Yard staff turn this part with a spanner to tighten a rubber track, and turn it back to draw the idler wheel in. It passes through a 25 mm hole in a fixed plate 12.7 mm thick, whose inner face is the datum. Inside, it drives a sliding plug tapped M24 and 30 mm long, whose near face travels from 10 to 110 mm; the square bore round plug and collar is 54 mm wide, and that of the tube behind the plug 41 mm. Outside, an M24 lock nut 21.5 mm thick clamps the plate, and 140 mm is free. The track pushes the part against the plate with up to 12.8 kN. A kerb strike bends it at the plate with an estimated 350 N·m. Mud and water reach its outer end. 400 a year are required.

Pushing is easy; the kerb's bending sets the strength. A collar, 36 mm across and 10 mm thick, bears on the plate. Next to it the thread gives way to a plain waist, 20 mm across, with a 2.5 mm fillet, so the highest stress falls on a smooth surface and not in a thread root. There 350 N·m over 785 mm³ is 446 MPa, plus 41 from the push. Tempered 42CrMo4 yields at 650 or more.

The inner end is 146 mm long, so the plug keeps its full thread at 110 mm. Outside come 40 mm of thread for the lock nut and a 17 mm hexagon for the spanner.

A 6 mm cross hole, 44 mm from the datum, takes a pin. The slackened nut stops on it after 6.8 mm, and the screw can then pull the wheel in.

It is turned from bar; the hexagon is milled and the hole drilled. Zinc plating slows rust.

The part in FreeCAD (millimetres):

```python
"""Tension screw. z = 0 is the collar's face on the thrust plate; the tail takes a 17 mm spanner, and its lock nut a 36 mm ring spanner."""

import math
import FreeCAD as App
import Part
from FreeCAD import Vector

SLIDE_IN = 76
SLIDE_OUT = 24
LEAD_IN = 0.8
M24 = 24
PLUG_L = 30
SCREW_PITCH, SCREW_COLLAR_D, SCREW_COLLAR_L, SCREW_TAIL, SCREW_HEX, SCREW_HEX_L = 3, 36, 10, 40, 17, 18
SCREW_WAIST_D, SCREW_WAIST_L, SCREW_WAIST_RAMP = 20, 10, 4  # the screw steadies the sliding plug and bends most at its collar, where this waist ends in a fillet
SCREW_NECK_L, SCREW_PIN = 10, (6, 32)  # ISO 8752; the slackened lock nut stops on this pin, and then draws the idler in
SHAFT_FILLET = 2.5
CENTRE_D = 7  # centre holes, 60 degrees
SCREW_L = SCREW_COLLAR_L + SLIDE_IN + SLIDE_OUT + PLUG_L + 2 * SCREW_PITCH


def half_section(points):
    """The face (r, z) of a round piece."""
    corners = [Vector(r, 0, z) for r, z in points]
    return Part.Face(Part.makePolygon(corners + corners[:1]))


def mirrored(points):
    return [(r, -z) for r, z in points]


def shaft(contour):
    """The closed contour of a solid shaft with a centre hole at each end."""
    (_, z0), (_, z1), depth = contour[0], contour[-1], CENTRE_D / 2 / math.tan(math.radians(30))
    return [(0, z0 + depth), (CENTRE_D / 2, z0), *contour, (CENTRE_D / 2, z1), (0, z1 - depth)]


def threaded_end(d, pitch, shoulder, end):
    """Relief, thread and chamfer, from a shoulder to the shaft's end."""
    root, relief = d / 2 - 0.75 * pitch, shoulder + 1.5 * pitch
    return [(root, shoulder), (root, relief), (d / 2, relief + d / 2 - root), (d / 2, end - (d / 2 - root)), (root, end)]


SCREW_ROOT_R, SCREW_PIN_Z, SCREW_END = M24 / 2 - 0.75 * SCREW_PITCH, SCREW_TAIL + SCREW_NECK_L / 2 - 1, SCREW_TAIL + SCREW_NECK_L + SCREW_HEX_L
SCREW_WAIST_TO = SCREW_COLLAR_L + SCREW_WAIST_L
SCREW_WAIST = [(SCREW_WAIST_D / 2, SCREW_COLLAR_L), (SCREW_WAIST_D / 2, SCREW_WAIST_TO), (M24 / 2, SCREW_WAIST_TO + SCREW_WAIST_RAMP)]
SCREW_NOSE = [(SCREW_COLLAR_D / 2, SCREW_COLLAR_L - LEAD_IN), (SCREW_COLLAR_D / 2 - LEAD_IN, SCREW_COLLAR_L), *SCREW_WAIST, *threaded_end(M24, SCREW_PITCH, SCREW_COLLAR_L, SCREW_L)[-2:]]
SCREW_BACK = [(SCREW_COLLAR_D / 2, -LEAD_IN), (SCREW_COLLAR_D / 2 - LEAD_IN, 0), *threaded_end(M24, SCREW_PITCH, 0, SCREW_TAIL), (SCREW_ROOT_R, SCREW_END - 1), (SCREW_ROOT_R - 1, SCREW_END)]

part = half_section(shaft(mirrored(SCREW_BACK[::-1]) + SCREW_NOSE)).revolve(Vector(0, 0, 0), Vector(0, 0, 1), 360)
waist_r, waist_z = SCREW_WAIST[0]
part = part.makeFillet(SHAFT_FILLET, [
    e for e in part.Edges
    if isinstance(e.Curve, Part.Circle) and abs(e.Curve.Radius - waist_r) < 1e-4 and abs(e.Curve.Center.z - waist_z) < 1e-4
])
part = part.rotated(Vector(0, 0, 0), Vector(0, 0, 1), 30)  # the seam lies on a flat of the hexagon, not on a corner

hex_r = SCREW_HEX / 2 / math.cos(math.radians(30))
corners = [Vector(hex_r * math.cos(math.radians(60 * i)), hex_r * math.sin(math.radians(60 * i)), -SCREW_END) for i in range(6)]
hexagon = Part.Face(Part.makePolygon(corners + corners[:1])).extrude(Vector(0, 0, SCREW_HEX_L))
part = part.cut(Part.makeCylinder(M24 / 2, SCREW_HEX_L, Vector(0, 0, -SCREW_END)).cut(hexagon))

part = part.cut(Part.makeCylinder(SCREW_PIN[0] / 2, SCREW_COLLAR_D, Vector(0, -SCREW_COLLAR_D / 2, -SCREW_PIN_Z), Vector(0, 1, 0)))

result = part
Part.show(result)
```
